- Frames the left windscreen on the chest of a toy robot and keeps its tinted pane in place.
- Datum: the chest's middle plane and the lower edge of the window field; u runs outwards, v up.
- The field is flat from u 15 to 60.7 and v 0 to 38. It falls back 0.1 mm per mm, both outwards and upwards. Inwards of u 15 the chest runs level across. The chest's wall is 2 mm thick.
- Grille slots end at u 14.2 (v 3) and u 10.2 (v 27.5) and must stay open.
- The pane is 1.2 mm thick and lies on the chest. Its outer edge has a moulding mark up to 0.5 mm proud at v 21.
- Children pick at it with their nails; neither piece may come off.
- Bright metal look; indoor use.
- 100,000 a year.

The pane must not be picked out, so the frame traps it against the chest. A rebate 1.2 mm deep in the back takes the pane, and a lip 0.9 mm wide covers its edge. A small notch in the rebate clears the moulding mark.

I mould the frame in ABS, which cements well to the chest, and paint it silver. The band is 5 mm wide and 2.6 mm high, with an outline of 48 x 35.5 mm that stays clear of the grille. Its outer edge is bevelled, which gives a nail less to catch. Inwards of u 15 the chest runs level: with a back that kept the field's slope there, the edge beside the grille would stand up to 0.36 mm off the chest, at u 11.4, and a nail could get under it. So the back is built down to the chest there, by a wedge that grows from nothing at u 15 to 0.36 mm at u 11.4. It makes the band up to 2.9 mm high at that corner.

Three 2.8 mm pegs place the frame and take cement. They run through the 2 mm wall and stand 0.8 mm out behind it. They point along the mould's pull, not square to the sloping face, so no slide is needed. Sixteen rivet heads, 0.6 mm high, are decoration.

The part in CadQuery (millimetres):

```python
"""Window frame. x is the brief's u, and z is its v + 293; the front faces -y."""

import math
import cadquery as cq

WALL, DRAFT = 2.0, 1.5  # of all shells
GATE_ROOM = 0.6  # left free beside a gate's vestige
PLAY = 0.15
PEG = 2.8


def tan(degrees):
    return math.tan(math.radians(degrees))


def box(u0, u1, v0, v1):
    return [(u0, v0), (u1, v0), (u1, v1), (u0, v1)]


def spaced(a, b, count):
    return [tuple(p + (q - p) * k / (count - 1) for p, q in zip(a, b)) for k in range(count)]


CHEST_FRONT = [(15, 293, 53.5), (15, 331, 49.7), (62, 293, 48.8), (62, 331, 45)]
WINDOW = [(15.8, 330), (52, 329), (59.5, 323), (59.5, 305), (53, 297), (23, 294.5), (16.5, 300), (11.4, 324.8)]
FRAME_WIDE, FRAME_HIGH, PANE_THICK = 5, 2.6, 1.2
PANE_GATE = WINDOW[2][0] - FRAME_WIDE + 0.8 - PLAY, 314  # on the pane's outer edge, in a notch of the rebate
FRAME_RIVETS = [
    *spaced((19, 327.3), (51, 326.4), 5),
    *spaced((56.8, 321), (56.8, 306.5), 3),
    *spaced((51.5, 299.5), (27, 297.4), 4),
    *spaced((19.3, 302), (14.8, 322.5), 4),
]
FRAME_PEGS = [(24, 327), (48, 326.4), (36, 298.3)]


def on_face(u, v, w=0.0):
    """The point w in front of the chest's slanted face, over (u, v)."""
    u0, v0, w0 = CHEST_FRONT[0]
    return cq.Vector(u, -(w0 - 0.1 * (u - u0) - 0.1 * (v - v0) + w), v)


def sides(outline):
    """Each side's outward normal and distance from the origin."""
    edges = list(zip(outline, [*outline[1:], outline[0]]))
    way = math.copysign(1, sum(a[0] * b[1] - b[0] * a[1] for a, b in edges))
    normals = [(way * (b[1] - a[1]) / math.dist(a, b), way * (a[0] - b[0]) / math.dist(a, b)) for a, b in edges]
    return [(*n, n[0] * a[0] + n[1] * a[1]) for n, a in zip(normals, outline)]


def inset(outline, by):
    lines = sides(outline)
    return [
        (p[0] - by * (a[0] + b[0]) / (k := 1 + a[0] * b[0] + a[1] * b[1]), p[1] - by * (a[1] + b[1]) / k)
        for p, a, b in zip(outline, [lines[-1], *lines], lines)
    ]


def pad(outline, w0, w1, draft=DRAFT, bevel=None):
    """An outline extruded from w0 to w1; it narrows on the way by the draft, or by a bevel."""
    by = abs(w1 - w0) * tan(draft) if bevel is None else bevel
    low = [on_face(*p, w0) for p in outline]
    high = [on_face(*p, w1) for p in inset(outline, by)]
    polygons = [low, high, *([low[k - 1], low[k], high[k], high[k - 1]] for k in range(len(low)))]
    faces = [cq.Face.makeFromWires(cq.Wire.makePolygon(polygon, close=True)) for polygon in polygons]
    return cq.Solid.makeSolid(cq.Shell.makeShell(faces))


def chest():
    """The chest behind the window: level beside the grille, then slanted."""
    (u0, v0, w0), (_, v1, w1), (u2, _, w2), _ = CHEST_FRONT
    profile = [(5, -40, v0), (5, -w0, v0), (u0, -w0, v0), (u2, -w2, v0), (u2, -40, v0)]
    wire = cq.Wire.makePolygon([cq.Vector(*p) for p in profile], close=True)
    return cq.Solid.extrudeLinear(wire, [], cq.Vector(0, w0 - w1, v1 - v0))


def rivet(d, high, root):
    """A dummy rivet head at the origin."""
    r = min(0.8 * high, 0.4 * d)
    lean = math.atan2(0.1, high + root)
    t = r * math.tan((math.pi / 2 - lean) / 2)  # from the corner to the ends of its fillet
    return (
        cq.Workplane(cq.Plane(origin=(0, 0, 0), xDir=(1, 0, 0), normal=(0, 0, -1)))
        .moveTo(0, -root)
        .lineTo(d / 2 + 0.1, -root)
        .lineTo(d / 2 + t * math.sin(lean), high - t * math.cos(lean))
        .tangentArcPoint((d / 2 - t, high), relative=False)
        .lineTo(0, high)
        .close()
        .revolve(360, (0, 0, 0), (0, 1, 0))
    )


def trim_peg(x, z):
    """A peg that reaches through the chest's wall."""
    long = 0.9 + WALL + 0.8
    return cq.Solid.makeCone(PEG / 2, PEG / 2 - long * tan(0.5), long, on_face(x, z, 0.9), cq.Vector(0, 1, 0))


land = FRAME_HIGH / 2
frame = (
    cq.Workplane(obj=pad(WINDOW, -0.5, land, 0))
    .union(cq.Workplane(obj=pad(WINDOW, land, FRAME_HIGH, bevel=0.8)))
    .cut(cq.Workplane(obj=chest()))  # the back follows the chest, which runs level beside the grille
)

# pane rebate, with the notch for the pane's gate
gate_x, gate_z = PANE_GATE
for outline in (inset(WINDOW, FRAME_WIDE - 0.8), box(gate_x - 1, gate_x + GATE_ROOM, gate_z - 2, gate_z + 2)):
    frame = frame.cut(cq.Workplane(obj=pad(outline, 0, PANE_THICK)))

# opening
frame = frame.cut(cq.Workplane(obj=pad(inset(WINDOW, FRAME_WIDE + 0.3), 0.5, FRAME_HIGH + 0.5, bevel=-0.6)))

head = rivet(1.7, 0.6, 0.5)
for x, z in FRAME_RIVETS:
    frame = frame.union(head.translate(on_face(x, z, FRAME_HIGH)))

for x, z in FRAME_PEGS:
    frame = frame.union(cq.Workplane(obj=trim_peg(x, z)))

result = frame
```
